This panel closes the rear of a cabinet case and keeps the case from leaning sideways. The opening is 962 wide and 608 high. All four panels round it have a groove 6.5 mm wide and 8 mm deep, and glue will be used there. The case is assembled from the bottom up, so the panel slides down between the sides before the top goes on.

An upright touches its front face on the vertical centre line. Two 4 mm screws for an anti-tip strap pass through into that upright, 196 and 228 mm above the panel's middle.

When the full cabinet is dragged, take 400 N sideways along the top edge. The room is heated in winter and damp in summer. We build 300 a year.

Sideways load is no problem for a sheet held on all four edges: 400 N over 962 x 6 mm is a shear of only 0.07 MPa. What matters is that the panel slides in freely and fills its groove.

I use 6 mm MDF, which leaves 0.5 mm in the groove for glue. The size is 976 x 622, so each edge enters its groove by 7 mm and keeps 1 mm from the bottom. That play takes up cutting errors and lets the case close fully.

The two strap holes are 4.5 mm, clear of the 4 mm screws, so the screws draw the panel tight against the upright instead of threading in the sheet. The outline is a plain rectangle, routed to size, drilled in the same setup and painted. The edges and the outer 6 mm of both faces are masked first: with play all round, only the glue in the grooves keeps the case from leaning, and it needs bare MDF.

The model, in FreeCAD:

```python
"""Back, lying on its front face, with its upper edge towards -Y."""

import FreeCAD as App
import Part
from FreeCAD import Vector

WIDTH = 1000
HEIGHT = 900
STAND_H = 243
SPACER_T = 12
BOARD = 18
VENEER_T = 1
BACK_T = 6
GROOVE_DEEP = 8
BACK_PLAY = 1
STRAP_DROP = 76
STRAP_PITCH = 32
CASE_Z = STAND_H + SPACER_T
CASE_W, CASE_H = WIDTH - 2 * VENEER_T, HEIGHT - VENEER_T - CASE_Z  # under the veneer
CLEAR_W, CLEAR_H = CASE_W - 2 * BOARD, CASE_H - 2 * BOARD
BACK_SIZE = [clear + 2 * (GROOVE_DEEP - BACK_PLAY) for clear in (CLEAR_W, CLEAR_H)]
STRAP_HOLE = 4.5
STRAP_HEIGHTS = [CLEAR_H / 2 - STRAP_DROP - n * STRAP_PITCH for n in (0, 1)]  # above the middle of the case

back = Part.makeBox(*BACK_SIZE, BACK_T, Vector(-BACK_SIZE[0] / 2, -BACK_SIZE[1] / 2, 0))
for up in STRAP_HEIGHTS:
    back = back.cut(Part.makeCylinder(STRAP_HOLE / 2, BACK_T + 2, Vector(0, -up, -1)))

result = back
Part.show(result)
```
